Datum: the middle of the motor's frame, on its axis.

- Carry the return flux of a two-pole motor, 2.35 mWb through each side, and hold its magnets.
- Frame: bore 137 mm, with 198 mm free between the two endshields.
- Magnets: four 130° arcs, 115.8 mm outside, 12.9 mm thick and 76 mm long, centred on the horizontal. Two lie end to end on each side, 2 mm apart, and meet 14 mm ahead of the datum.
- Endshields: each has a notch 3.4 mm wide and 4 mm deep at 65 mm radius on the horizontal, on the same side. The ring must set their angle.
- Reaction torque: 3.05 N·m.
- Sealed inside, with some condensate.
- Needed: 3,000 a year.

Flux settles the wall. Over the magnets' 154 mm, 10.4 mm of mild steel carries 0.00235 / (0.0104 × 0.154) = 1.47 T. An 8 mm wall would reach 1.9 T and saturate.

The ring is turned from S235 tube and zinc plated against condensate. It is 136.8 mm outside and 116 mm inside, which leaves 0.1 mm a side for adhesive at both the frame and the magnets. Its length of 196 mm leaves 1 mm to each endshield.

A rib 2 mm wide stands 2 mm into the bore, 14 mm ahead of the middle. Magnets slid in from both ends stop on it, so their place needs no measuring.

Four radial 3 mm holes take pins that stand under the magnets' lower edges and set the poles' angle. One 3 mm hole in each end face, at 65 mm radius, takes the pin that enters an endshield's notch. The leading outer edge has a 1 mm chamfer for entry into the frame.

The part in CadQuery (millimetres):

```python
"""Flux ring, from the frame's middle: z points ahead along the motor's axis, x lies on the horizontal and y points up."""

import cadquery as cq

FRAME_L = 222
FRAME_BORE = 137
SPIGOT_L = 12
RING_D, RING_BORE, RING_L = FRAME_BORE - 0.2, 116, FRAME_L - 2 * SPIGOT_L - 2
RING_RIB_D, RING_RIB_W = 112, 2  # stops the magnets from both ends
PIN_D, PIN_L, INDEX_R, INDEX_OUT = 3, 16, 65, 4.5  # spring pins, and how far an index pin stands out of the ring
MAGNET_L = 76
MAGNET_ARC = 130
CORE_AHEAD = 14  # of the frame's middle; core and magnets so bring the weight over the feet
SIDES = (-1, 1)


def turned(*outline):
    """A solid of revolution about z, from (radius, z) points."""
    return cq.Workplane("XZ").polyline(outline).close().revolve(360, (0, 0, 0), (0, 1, 0))


INDEX_PINS = [cq.Location((INDEX_R, 0, side * (RING_L / 2 + INDEX_OUT)), (90 - 90 * side, 0, 0)) for side in SIDES]
MAGNET_PINS = [cq.Location((0, 0, 0), (0, 0, side * (90 - MAGNET_ARC / 2) - 90))
               * cq.Location((RING_D / 2 - 0.3, -side * PIN_D / 2, CORE_AHEAD + end * (RING_RIB_W + MAGNET_L) / 2), (0, 90, 0))
               for side in SIDES for end in SIDES]


rib = (
    cq.Workplane("XY", origin=(0, 0, CORE_AHEAD - RING_RIB_W / 2))
    .circle(RING_BORE / 2)
    .circle(RING_RIB_D / 2)
    .extrude(RING_RIB_W)
)

ring = (
    cq.Workplane("XY")
    .circle(RING_D / 2)
    .extrude(RING_L / 2, both=True)
    .faces(">Z")
    .edges()
    .chamfer(1)
    .faces(">Z")
    .workplane()
    .hole(RING_BORE)
    .union(rib)
)

pin_hole = turned((0, 1), (PIN_D / 2, 1), (PIN_D / 2, -PIN_L), (0, -PIN_L - 0.3 * PIN_D)).val()
for pin in INDEX_PINS + MAGNET_PINS:
    ring = ring.cut(cq.Workplane(obj=pin_hole.moved(pin)))

result = ring
```
